Each robot has two lever switches that end the lift's travel, and each needs a small carrier board: 100 a year. Put the datum under the middle of the switch, y toward the mounting screws.

The switch is 12.8 x 5.8 mm with three pins in line along x, 5.08 apart. Two 2.2 mm tapping screws hold the board at x ±9.5, y 9, on shim rings 6 mm in diameter that must be fully covered. A two-way socket, pitch 2 mm, body 5.9 x 4.5, goes on the opposite face from the switch. One of the two boards sits under a round cover whose inner wall has a radius of 20.9 about the point (0, 15). The lever's force is about 1 N. One design for both places.

The round cover is the tighter place, so it shapes the outline. Switch, rings and socket need a board 26 mm wide, from y −3.5 to 14. Its front corners would lie 22.6 mm from the cover's centre and foul the wall. Cut back by 4 mm, they lie 20.6 mm away and clear it.

The width leaves 0.5 mm outside each shim ring. The socket's pads are at y 10.5, between the screws and behind the switch, so plug and lever stay on opposite faces and its body clears both rings.

Standard 1.6 mm FR4 is stiff enough for a 1 N lever this close to its screws. The screw holes are 2.4 mm, only 0.2 mm over the screws, because they alone place the switch. The switch's pins get 1.2 mm holes, the socket's 0.75 mm.

The part in build123d (millimetres):

```python
"""Limit board."""

from build123d import *

SWITCH_PINS = (-5.08, 0, 5.08)
LIMIT_BOARD = (26, -3.5, 14, 4)  # width, front and rear edge from the switch, corners
LIMIT_HOLES = [(s * 9.5, 9) for s in (1, -1)]
LIMIT_SOCKET = 10.5  # on the back of the board, from the switch
LIMIT_DRILLS = (2.4, 1.2)  # screws, pins
PCB_T = 1.6
SERIES = {  # JST: pitch, ends, width, height, mated height, pin, hole
    "PH": (2, 3.9, 4.5, 6, 8, 0.5, 0.75), "XH": (2.5, 4.9, 5.75, 7, 9.8, 0.64, 1), "VH": (3.96, 3.9, 8.5, 9.4, 16.5, 1.14, 1.7),
}
SIDES = (1, -1)


def limit_outline():
    wide, front, rear, cut = LIMIT_BOARD
    half = [(wide / 2 - cut, front), (wide / 2, front + cut), (wide / 2, rear)]
    return half + [(-x, y) for x, y in reversed(half)]


LIMIT_PADS = [(s * SERIES["PH"][0] / 2, LIMIT_SOCKET) for s in SIDES]

with BuildPart() as board:
    with BuildSketch():
        Polygon(*limit_outline(), align=None)
        with Locations(*LIMIT_HOLES):
            Circle(LIMIT_DRILLS[0] / 2, mode=Mode.SUBTRACT)
        with Locations(*[(x, 0) for x in SWITCH_PINS]):
            Circle(LIMIT_DRILLS[1] / 2, mode=Mode.SUBTRACT)
        with Locations(*LIMIT_PADS):
            Circle(SERIES["PH"][6] / 2, mode=Mode.SUBTRACT)
    extrude(amount=PCB_T)

result = board.part
```
